Our chiller's stainless coolant tank needs threaded connections for four bought units: drain valve, temperature probe, level switch and thermostat. All have a male G1/4 thread, 10 mm long, and are sealed with thread sealant. One welded-in fitting should serve all four places.

Reckon from the tank wall's outer face. The wall has a 15.7 mm hole and is 1.2 mm thick at the sensors, 1.9 mm at the drain. Foam covers it up to 10 mm, and a spanner must reach the sensors' hexagons above that. At the drain, the cabinet's rear panel ends at 15.8 mm and has a 26 mm hole round the fitting; the valve is screwed in from outside, after the panel is on.

Users push the valve's lever sideways with up to 30 N, 52 mm from the wall. The sensors' stems, up to 8 mm thick, pass through into the tank. The coolant is water or glycol. That makes 6,000 fittings a year.

With the valve going in after the rear panel, the fitting must reach past the panel's outer face at 15.8 mm. It is 19 mm long. At the sensors the same length stands 9 mm out of the foam, so a spanner gets at their hexagons.

The G1/4 thread runs right through. This lets the sensors' stems pass, and gives the 10 mm male threads their full 7.5 turns. The body is 22 mm thick, which leaves 4.4 mm of wall round the thread and 2 mm of play in the panel's hole.

A spigot of 15.5 mm, 1.2 mm long, centres the fitting in the tank's wall, and the body's shoulder sits on the outside, where it is welded. The thinnest section is the spigot. Even if it took the lever's push alone, it would see 30 × 52 / 176 mm³ = 9 MPa.

It is turned and tapped from 304 bar, the tank's own steel, which welds to it and withstands water and glycol. The outer edge has a 0.5 mm chamfer.

The part in OpenSCAD (millimetres):

```openscad
// Socket.

$fn = 96;

T = 1.21;
G14 = 13.157;  // G1/4, ISO 228
SOCKET_D = 22;
SOCKET_L = 19;
SOCKET_SPIGOT = 15.5;
SOCKET_OUTSIDE = [  // [diameter, z]
    [SOCKET_SPIGOT, -T],
    [SOCKET_SPIGOT, 0],
    [SOCKET_D, 0],
    [SOCKET_D, SOCKET_L - 0.5],
    [SOCKET_D - 1, SOCKET_L]
];

module socket(outside, bore) {
    rotate_extrude()
        polygon([
            [bore / 2, outside[0][1]],
            for (p = outside) [p[0] / 2, p[1]],
            [bore / 2, outside[len(outside) - 1][1]]
        ]);
}

socket(outside = SOCKET_OUTSIDE, bore = G14);
```
